- Frame of an electric press ram, joining flange and drive case, 380 mm apart; 300 a year.
- Positions run from the front face, seen from the front.
- A steel guide sleeve (49.98 mm, reaching 63 in, collar 54 x 4 to be clamped by the flange) and a thrust block (49.98, last 20) must stay in line.
- Flange: eight M4 on 61 mm, 17.5° either side of the diagonals. Case: four M5 on 60 mm, on the diagonals.
- Top: M4 nipple at 19.5. Right: M6 screw at 40. Below: M5 breather at 190. Low right at 45°: M8 x 1 switches at 70.5 and 280, M10 x 1 plug at 186.
- Right side, M3 for clips and box (position/height): 140/−10, 225/−10, 346/10, 368/10, 368/−7. The load cell's attached leads leave at 356/0.
- Motor underside: 33.5 mm above the axis, less 1 mm adjustment.
- Axial jam load 5,280 N; 30 °C warming.

The body has to keep sleeve and thrust block in line, so one honed 50 mm bore takes both.

- **Material:** S355 tube, turned, bored, milled and painted. Aluminium would open 50 x 11e-6 x 30 = 0.017 mm over the steel sleeve, nearly doubling its 0.02 mm of play.
- **Wall:** 70 mm outside leaves 2.5 mm on each side of the M5 threads. Load hardly counts: 5,280 N over the 1,270 mm² left at the front recess and its threads is 4 MPa.
- **Flats:** four, 65 mm across. The top one leaves the motor its 1 mm of adjustment; the right one seats box and clips.
- **Front recess:** 3.96 mm deep, so the 4 mm collar stands 0.04 mm proud and the flange clamps it.
- **Lead slot:** 6 mm wide and open at the rear, so the leads slide in with the load cell.
- **Ports:** 20 mm spot faces give switch nuts and plug a flat seat on the round.

The model, in CadQuery:

```python
"""Body. Its origin is on the axis, in the front face; y runs to the rear and z up.

Names that end in _Y or _YS count from the flange's front face, 10 mm ahead of the body's;
names that end in _Z count from the flange's lower edge, 45 mm below the axis.
"""

import math
import cadquery as cq

STROKE = 150
REAR_OVERTRAVEL = 2
FRONT_OVERTRAVEL = 4
PITCH = {2.5: 0.45, 3: 0.5, 4: 0.7, 5: 0.8, 6: 1}
FLANGE_H = 90
FLANGE_T = 10
AXIS_Z = FLANGE_H / 2
FLANGE_PCD, FLANGE_SPREAD = 61, 17.5  # screws in pairs about the diagonals
BODY_D, BODY_AF, BODY_L = 70, 65, 380
BORE = 50
BODY_Y = FLANGE_T
CASE_Y = BODY_Y + BODY_L
FLAT = BODY_AF / 2
CASE_PCD, FLANGE_TAP, CASE_TAP = 60, 12, 13
THROUGH_WALL, GREASE_PORT = FLAT - BORE / 2 + 4, 10
PORT_ANGLE, PORT_FACE_D, PORT_FACE_SUNK, PORT_WALL = 315, 20, 1, (BODY_D - BORE) / 2 + 1  # switches and grease port, low on the right
BREATHER_Y, BREATHER_THREAD = 200, 5  # a stroke draws in 0.12 l of air, whose suction would read as force
PILOT_L = 12
SPLINE_SUNK = 1.5
SLEEVE_L = 85
COLLAR_D = 54
COLLAR_T = 4
SPLINE_L = 80
COLLAR_NIP = 0.04  # the collar stands proud of the body, so that the flange clamps it
SLEEVE_Y = -PILOT_L
SPLINE_Y = SLEEVE_Y + SPLINE_SUNK
NIPPLE_Y, NIPPLE_THREAD = SPLINE_Y + SPLINE_L / 2, 4
DOG_Y = 50
DOG_THREAD = 6
FRONT_STOP_Y = SLEEVE_Y + SLEEVE_L
FRONT_STOP_T = 5
HOLDER_L = 59
HOLDER_Y = FRONT_STOP_Y + FRONT_STOP_T + STROKE + FRONT_OVERTRAVEL
NUT_FLANGE_T = 10
NUT_FLANGE_Y = HOLDER_Y + HOLDER_L
GREASING_TRAVEL = 100  # here the nut's oil hole stands under the body's port
GREASE_PORT_Y = NUT_FLANGE_Y + NUT_FLANGE_T / 2 - GREASING_TRAVEL
REAR_STOP_Y, REAR_STOP_T = NUT_FLANGE_Y + NUT_FLANGE_T, 8  # 3 higher than the nut's screws; the peak thrust squeezes it by 2.6
HOUSING_Y = REAR_STOP_Y + REAR_STOP_T + REAR_OVERTRAVEL
HOUSING_L = 33
CELL_Y = HOUSING_Y + HOUSING_L
CELL_RIM_L = 19
GAUGE_LEADS_RISE = 3
WIRE_HOLE_Y = CELL_Y + CELL_RIM_L + GAUGE_LEADS_RISE
WIRE_WAY = 6
HOME_TRIP, LIMIT_TRIP = 1, STROKE + 1.5  # the ram's travel at which they see the nut holder's rear and front edge
SWITCH_YS = (NUT_FLANGE_Y - HOME_TRIP, HOLDER_Y - LIMIT_TRIP)
SWITCH_D = 8
CLIP_YS = (235, 150)
CLIP_Z = 23
CLIP_REACH = 12
JUNCTION_L = 46
JUNCTION_Y, JUNCTION_Z = CASE_Y - JUNCTION_L / 2, AXIS_Z + 5
CELL_BOARD_UP = 5
CELL_BOARD_HOLES = [(-11, 0), (11, 0)]
STANDOFFS = [(u, CELL_BOARD_UP + v) for u, v in CELL_BOARD_HOLES]
JUNCTION_SCREW = (11, -12)  # with the standoffs it holds the box to the body


def on_circle(d, angles):
    return [(d / 2 * math.cos(math.radians(a)), d / 2 * math.sin(math.radians(a))) for a in angles]


DIAGONALS = (45, 135, 225, 315)
FLANGE_SCREWS = on_circle(FLANGE_PCD, [a + s * FLANGE_SPREAD for a in DIAGONALS for s in (-1, 1)])
CASE_SCREWS = on_circle(CASE_PCD, DIAGONALS)
SIDE_SCREWS = [(JUNCTION_Y + u, JUNCTION_Z + v) for u, v in (*STANDOFFS, JUNCTION_SCREW)] + [(y, CLIP_Z + CLIP_REACH) for y in CLIP_YS]


def tapped(d, depth):
    """What the tap and its drill take out below z = 0."""
    core, bottom = d - PITCH[d], depth + 3 * PITCH[d]
    return (
        cq.Workplane("XZ")
        .polyline([(0, 0), (d / 2, 0), (d / 2, -depth), (core / 2, -depth), (core / 2, -bottom), (0, -bottom - 0.3 * core)])
        .close()
        .revolve(360, (0, 0, 0), (0, 1, 0))
        .val()
    )


def tapped_holes(face, points, d, depth):
    cutter = tapped(d, depth)
    return face.pushPoints(points).eachpoint(lambda place: cutter.moved(place), True)


# Half section of the turned piece, with its chamfers
EDGE, BORE_EDGE = 0.4, 0.8
R, BORE_R = BODY_D / 2, BORE / 2
SEAT_R, SEAT_T = (COLLAR_D + 0.2) / 2, COLLAR_T - COLLAR_NIP
half = [
    (R - EDGE, 0),
    (R, EDGE),
    (R, BODY_L - EDGE),
    (R - EDGE, BODY_L),
    (BORE_R + BORE_EDGE, BODY_L),
    (BORE_R, BODY_L - BORE_EDGE),
    (BORE_R, SEAT_T + BORE_EDGE),
    (BORE_R + BORE_EDGE, SEAT_T),
    (SEAT_R, SEAT_T),
    (SEAT_R, EDGE),
    (SEAT_R + EDGE, 0),
]

body = (
    cq.Workplane("XY")
    .polyline(half)
    .close()
    .revolve(360, (0, 0, 0), (0, 1, 0))
    .intersect(cq.Workplane("XY").box(BODY_AF, 2 * BODY_L, BODY_AF))
)

# Screws of the flange and the case
body = body.cut(tapped_holes(cq.Workplane("XZ"), FLANGE_SCREWS, 4, FLANGE_TAP))
body = body.cut(tapped_holes(cq.Workplane("ZX", origin=(0, BODY_L, 0)), CASE_SCREWS, 5, CASE_TAP))

top = cq.Workplane("XY", origin=(0, 0, FLAT))
bottom = cq.Workplane("XY", origin=(0, 0, -FLAT))
right = cq.Workplane("YZ", origin=(FLAT, 0, 0))

body = body.cut(top.pushPoints([(0, NIPPLE_Y - BODY_Y)]).circle(NIPPLE_THREAD / 2).extrude(-THROUGH_WALL))

# Breather, dog screw, the ball nut's grease port and the switches
body = body.cut(bottom.pushPoints([(0, BREATHER_Y - BODY_Y)]).circle(BREATHER_THREAD / 2).extrude(THROUGH_WALL))
body = body.cut(right.pushPoints([(DOG_Y - BODY_Y, 0)]).circle(DOG_THREAD / 2).extrude(-THROUGH_WALL))

port_x, port_z = on_circle(BODY_D - 2 * PORT_FACE_SUNK, [PORT_ANGLE])[0]
port_face = cq.Workplane(cq.Plane(origin=(port_x, 0, port_z), xDir=(0, 1, 0), normal=(port_x, 0, port_z)))
for ys, d in (([GREASE_PORT_Y], GREASE_PORT), (SWITCH_YS, SWITCH_D)):
    ports = port_face.pushPoints([(y - BODY_Y, 0) for y in ys])
    body = body.cut(ports.circle(PORT_FACE_D / 2).extrude(2 * PORT_FACE_SUNK))
    body = body.cut(ports.circle(d / 2).extrude(PORT_FACE_SUNK - PORT_WALL))

# Right flat: the cell's leads, junction box and clips
# The gauge's leads slide along the slot as the load cell goes in; the junction box covers it
body = body.cut(
    right.pushPoints([(BODY_L, 0)])
    .slot2D(2 * (CASE_Y - WIRE_HOLE_Y) + WIRE_WAY, WIRE_WAY)
    .extrude(-THROUGH_WALL)
)
body = body.cut(
    right.pushPoints([(y - BODY_Y, z - AXIS_Z) for y, z in SIDE_SCREWS])
    .circle(3 / 2)
    .extrude(-THROUGH_WALL)
)

result = body
```
